This is the output gear of a rover's camera-arm lift. It drives the arm's shaft through a slip clutch, so that a knock on the arm doesn't break the gearbox. Measure from the face of the shaft's 18 mm collar.

- The clutch is a corrugated spring ring, 14 mm inside, 15.5 outside and 12 long, which starts at the collar. It slips at 8 to 10.5 N m, and that torque depends on the diameter round it.
- The mating pinion has 16 teeth, module 0.8, 20°, at 17.6 mm centres; its teeth lie from −0.35 to 8.15 mm.
- A housing wall stands at 8.3 mm, with a recess 20.5 mm across and 5 mm deep on the shaft's axis.
- Around the teeth there is room to a radius of 13 mm.
- The arm swings 59° back and forth at 10°/s.
- One is needed each year.

The centres fix 28 teeth, a 22.4 mm pitch circle. At the clutch's upper limit the teeth carry 10.5 / 0.0112 = 940 N, or about 450 MPa on a 7.5 mm face. Soft steel would not last on the few teeth that a 59° swing uses, so it is 42CrMo4, hobbed, hardened through and tempered.

The ring is 12 mm long, but the housing leaves only 8.3 mm for the teeth. The gear therefore goes on as a 19.5 mm hub, 12.5 mm long in all, which covers the ring and turns in the recess with 0.5 mm round it. The toothed part stops 0.8 mm short of the wall.

The bore is ground to 15.5 mm after hardening, because it sets the ring's squeeze and with it the slip torque. There is 2 mm of wall in the hub and 2.45 mm under the tooth roots to hold that squeeze.

The part in build123d (millimetres):

```python
"""Lift gear."""

import math
from build123d import *

LEAD = 0.3  # lead-in on shaft ends and bores
MODULE, BACKLASH = 0.8, 0.06
LIFT_TEETH = (16, 28)
LIFT_FACE = 7.5
LIFT_RING = (14, 15.5, 12)  # tolerance ring between shaft and gear, the arm's slip clutch: bore, outside, width
LIFT_HUB_D = 19.5
LIFT_GEAR_L = 12.5
Z = Vector(0, 0, 1)
CUT = Mode.SUBTRACT


def polar(radius, angle, z=0):
    return Vector(radius * math.cos(math.radians(angle)), radius * math.sin(math.radians(angle)), z)


def half_section(outside, inside=(), leads=None):
    """Half section of a turned piece from its (diameter, end) steps, with the outer corners chamfered; leads gives a corner its own (radial, axial) chamfer."""
    def wall(steps):
        return [p for (d, end), start in zip(steps, [0, *(s[1] for s in steps)]) for p in ((d / 2, start), (d / 2, end))]

    corners, points = wall(outside) + wall(inside or [(0, outside[-1][1])])[::-1], []
    for before, (r, z), after in zip(corners[-1:] + corners, corners, corners[1:] + corners[:1]):
        a, b = (Vector(before) - Vector(r, z)).normalized(), (Vector(after) - Vector(r, z)).normalized()
        radial, axial = (leads or {}).get((2 * r, z), (LEAD, LEAD))
        if r and radial and b.cross(a).Z > 0:
            points += [(r + way.X * radial, z + way.Y * axial) for way in (a, b)]
        else:
            points.append((r, z))
    with BuildSketch(Plane.XZ) as section:
        Polygon(*points, align=None)
    return section.sketch


def tip_d(teeth):
    return MODULE * (teeth + 2)


def cut_teeth(teeth, z, face):
    """Cuts involute teeth of 20 degrees into a blank; one tooth lies on x."""
    pitch_r = MODULE * teeth / 2
    base_r, root_r, out_r = pitch_r * math.cos(math.radians(20)), pitch_r - 1.25 * MODULE, pitch_r + 1.2 * MODULE

    def involute(r):
        return math.sqrt(max(r / base_r, 1) ** 2 - 1) - math.acos(min(base_r / r, 1))

    def flank(r, side):
        return polar(r, side * math.degrees(math.pi / teeth / 2 + BACKLASH / 2 / pitch_r + involute(r) - involute(pitch_r)))

    with BuildSketch(Plane.XY.offset(z)) as gap:
        with BuildLine():
            for side in (-1, 1):
                ThreePointArc(flank(base_r, side), flank((base_r + out_r) / 2, side), flank(out_r, side))
                Line(flank(base_r, side), flank(root_r, side))
            for r in (root_r, out_r):
                Line(flank(r, -1), flank(r, 1))
        make_face()
    extrude([gap.sketch.face().rotate(Axis.Z, (k + 0.5) * 360 / teeth) for k in range(teeth)], face, dir=Z, mode=CUT)


def lift_gear_section(bore=LIFT_RING[1]):
    return half_section([(tip_d(LIFT_TEETH[1]), LIFT_FACE), (LIFT_HUB_D, LIFT_GEAR_L)], [(bore, LIFT_GEAR_L)])


with BuildPart() as gear:
    revolve(lift_gear_section(), Axis.Z)
    cut_teeth(LIFT_TEETH[1], 0, LIFT_FACE)

result = gear.part
```
